The stage of a microscope slides 53 mm fore and aft on a fixed bed. Its right edge carries a scale of 1 mm marks. This part is fixed to the bed and lets the user read the scale to 0.2 mm or finer.

Heights are from the bed's underside, widths from the stage's centreline.
- Bed: edge at 43.5 mm; one M3 tapped hole in its underside at 38 mm.
- Moving stage: underside at 0.8 mm, top at 17 mm. Its right side is at 70 mm below and 69.7 mm at the top.
- At both ends of the travel, the scale still covers the stretch from 4.5 mm in front of the tapped hole to 5.5 mm behind it.
- The slide holder sweeps over this place at 17.3 mm, and the glass slide in it at 17 mm.
- No working load. Drips, and wiping with 70% ethanol.
- Yearly need: 5,000.

The reading mark has to stand beside the moving edge while its fixing lies under the bed, so the part is an L that reaches round the stage from below.

A slice of aluminium angle, 13 mm long, has this shape already. Only the foot and the upright's top are milled, the foot to 3 mm, and the marks are engraved. The foot lies flat on the bed's underside, 0.8 mm below the moving stage, and takes one M3 screw. The upright stands 0.5 mm from the stage's side at the bottom and about 0.8 mm at the top. If it ended level with the stage at 17 mm, both sets of marks would lie in one plane. But the glass slide sweeps over at 17 mm too, and an upright only 0.1 mm too tall would catch its edge. The upright and its marks therefore end at 16.8 mm: the 0.2 mm allows for an error of 0.1 mm each in the stage and the upright. An extruded edge is not that true, so the upright's top is milled, measured from the foot's upper face. The step has a price: the scale runs away from the user, and seen at 45° from the front the two sets of marks shift against each other by 0.2 mm, two steps of the vernier. The manual must therefore say to read it from straight above, where the step shifts nothing.

Eleven marks at 0.9 mm against the 1 mm scale read 0.1 mm. They span 9 mm, centred on the screw, which keeps them within the stretch that the scale always covers. Black anodising protects the metal from drips.

The part in CadQuery (millimetres):

```python
"""Vernier.

x runs to the rear, from 19 mm behind the screw; y to the left, from the stage's centreline; z up, from the bed's underside.
"""

import cadquery as cq

TICK_DEPTH = 0.15
STAGE_TOP = 17
VERNIER_TOP = STAGE_TOP - 0.2  # the glass slide sweeps over it at the height of the stage's top
SIDE_SCREW_Y = -38
VERNIER_X, VERNIER_L = -19, 13
VERNIER_SECTION = [(-30.5, 0), (-70.5, 0), (-70.5, VERNIER_TOP), (-75.5, VERNIER_TOP), (-75.5, -3), (-30.5, -3)]
VERNIER_SCALE = (-23.5, 0.9, 11)
VERNIER_TICKS = (2 * VERNIER_X, -70.5, VERNIER_TOP)


def tick_length(k):
    return 3.5 if k % 5 == 0 else 2.2


def ticks(scale):
    """Vee grooves that start on the x axis and run toward +y."""
    first, pitch, count = scale
    vee = [(0, -TICK_DEPTH), (TICK_DEPTH, 0), (-TICK_DEPTH, 0)]
    return [
        cq.Workplane("XZ", origin=(first + k * pitch, 0, 0)).polyline(vee).close().extrude(-tick_length(k))
        for k in range(count)
    ]


vernier = (
    cq.Workplane("YZ", origin=(VERNIER_X - VERNIER_L / 2, 0, 0))
    .polyline(VERNIER_SECTION)
    .close()
    .extrude(VERNIER_L)
)
vernier = vernier.cut(cq.Workplane("XY", origin=(VERNIER_X, SIDE_SCREW_Y, 0)).circle(3.4 / 2).extrude(-3))

for tick in ticks(VERNIER_SCALE):
    vernier = vernier.cut(tick.rotate((0, 0, 0), (0, 0, 1), 180).translate(VERNIER_TICKS))

result = vernier
```
